Behind the slotted band across a mower's end we need a screen that lets cooling air in and keeps fingers and clippings out.

Datum: the centre of the middle slot. There are nine slots, each 34 mm wide and 90 high, at 61.8 mm pitch. The band's inner face is flat for 300 mm to each side, from 70 mm below to 76 mm above.

- Left half: four M5 weld studs with 6.5 mm flanges, 281.2 and 30.9 mm left, 40 mm above and below.
- Right half: two 120 mm fans, centred 114 and 234 mm right and 3 mm below. Their M4 screws, on 105 mm squares, pass through band, screen and fan.

It sees dust, wet grass and the wash hose. Yearly need: 200.

Air passes only where the band has slots, so I perforate only there and leave the rest solid. That keeps the sheet stiff and gives studs and fans firm ground.

It is a flat 1.5 mm DC01 sheet, 592 x 120 mm, as high as the fans and inside the band's flat. The laser cuts outline and holes in one go. Then the sheet is painted red all over, as bare DC01 would rust under wet grass and the hose.

Each slot gets 137 round holes of 3 mm in 21 staggered rows of seven and six in turn, 5 mm apart in a row and 4.33 mm between rows. A finger does not pass, and 2 mm of steel stays between these air holes. In all they open about 87 cm², but only four slots lie before the fans, with 39 cm² at most. This is a real restriction for the fans, so the air flow needs measuring, both clean and after mowing.

The clippings set the size of the holes. Most cut grass is narrower than 7 mm and would slip end on through 7 mm holes, and 23 of those a slot, 13 mm apart, would open only 80 cm². With 3 mm holes broad blades stay out, but stalks and blades under 3 mm wide still slip through end on, and wet clippings clog such small holes sooner. So this sheet must be tried in wet grass to see how much gets in.

Four 7.5 mm holes clear the studs' flanges, so the sheet lies flat on the band. Eight 4.5 mm holes let the fans' own screws hold the right half.

The model, in build123d:

```python
"""Band grille, seen from outside: x runs right, y up, and z out towards the band, which lies on the face z = 1.5.

The middle slot's centre is at x = 0, y = 326."""

from build123d import *

CLEAR = {3: 3.4, 4: 4.5, 5: 5.5, 6: 6.6, 8: 9, 10: 11, 12: 13.5, 16: 17.5}  # clearance holes
EDGE_BREAK = 0.3  # the brush takes this off the cut edges of sheet blanks
SLOTS = 9
SLOT_PITCH = 61.8
SLOT_Z = 326
MESH = 1.5  # perforated sheet
MESH_HOLE, MESH_PITCH, MESH_ROW = 3, 5, 4.33  # staggered; small, to hold back clippings
STUD_HOLE = 7.5  # clears a weld stud's flange
FAN_X = (114, 234)
FAN_Z = 323
FAN_SIZE = 120
FAN_HOLES = 105


def both(half):
    """The whole outline, from its right half."""
    return [*half, *((-x, *rest) for x, *rest in reversed(half) if x)]


def rounded(points, radius):
    """A polygon with round corners; a third number in a point is its own radius."""
    with BuildSketch() as outline:
        with BuildLine():
            Polyline(*(p[:2] for p in points), close=True)
        make_face()
        for p in points:
            if r := p[2] if len(p) > 2 else radius:
                fillet(outline.vertices().sort_by_distance((p[0], p[1], 0))[0], r)
    face = outline.sketch.face()
    return face if face.normal_at().Z > 0 else -face


def perforated(outline, holes):
    """A face with many round holes, (x, y, diameter)."""
    return Face(outline.outer_wire(), [Wire.make_circle(d / 2, Plane(origin=(x, y, 0))) for x, y, d in holes])


def cut_edges(sheet, start):
    """The edges of the skin that runs from the face start on round the bends."""
    owners, skin, edges = {}, [start], []
    for face in sheet.faces():
        for edge in face.edges():
            owners.setdefault(edge, []).append(face)
    for face in skin:
        for edge in face.edges():
            other, at = next(f for f in owners[edge] if f != face), edge.position_at(0.5)
            if other.normal_at(at).dot(face.normal_at(at)) < 0.99:
                edges.append(edge)
            elif other not in skin:
                skin.append(other)
    return edges


def brushed(sheet, side=None, shortest=0):
    """A sheet piece with its cut edges broken, on both skins or on the one that looks along side; as_cut is the piece before the brush.

    Edges no longer than shortest stay as cut."""
    with BuildPart() as piece:
        add(sheet)
        flats = piece.faces().filter_by(GeomType.PLANE).sort_by(SortBy.AREA, reverse=True)
        facing = lambda way: flats.filter_by(lambda f: f.normal_at().dot(Vector(way)) > 0.99)
        skins = [facing(side)[0]] if side else [flats[0], facing(-flats[0].normal_at()).sort_by_distance(flats[0].center())[0]]
        chamfer([edge for skin in skins for edge in cut_edges(piece.part, skin) if edge.length > shortest], EDGE_BREAK)
    piece.part.as_cut = sheet
    return piece.part


def staggered(x, y, columns, rows):
    """The holes of one perforated field about x, y."""
    return [(x + (i - (columns - 1 - j % 2) / 2) * MESH_PITCH, y + (j - (rows - 1) / 2) * MESH_ROW, MESH_HOLE) for j in range(rows) for i in range(columns - j % 2)]


def square(wide, high, x=0, y=0):
    return [(x + i * wide / 2, y + j * high / 2) for i, j in ((-1, -1), (1, -1), (1, 1), (-1, 1))]


BAND_STUDS = [(x * SLOT_PITCH, z) for x in (-4.55, -0.5) for z in (SLOT_Z - 40, SLOT_Z + 40)]
FAN_SCREWS = [spot for x in FAN_X for spot in square(FAN_HOLES, FAN_HOLES, x, FAN_Z)]

holes = [hole for k in range(SLOTS) for hole in staggered((k - (SLOTS - 1) / 2) * SLOT_PITCH, SLOT_Z, 7, 21)]
holes += [(*spot, STUD_HOLE) for spot in BAND_STUDS] + [(*spot, CLEAR[4]) for spot in FAN_SCREWS]
half = FAN_X[1] + FAN_SIZE / 2 + 2
with BuildPart() as grille:
    extrude(perforated(rounded(both([(half, FAN_Z - FAN_SIZE / 2), (half, FAN_Z + FAN_SIZE / 2)]), 3), holes), MESH)

# The brush breaks the air holes' edges too; with 1233 of them, the model leaves that out
result = brushed(grille.part, (0, 0, 1), shortest=10)
```
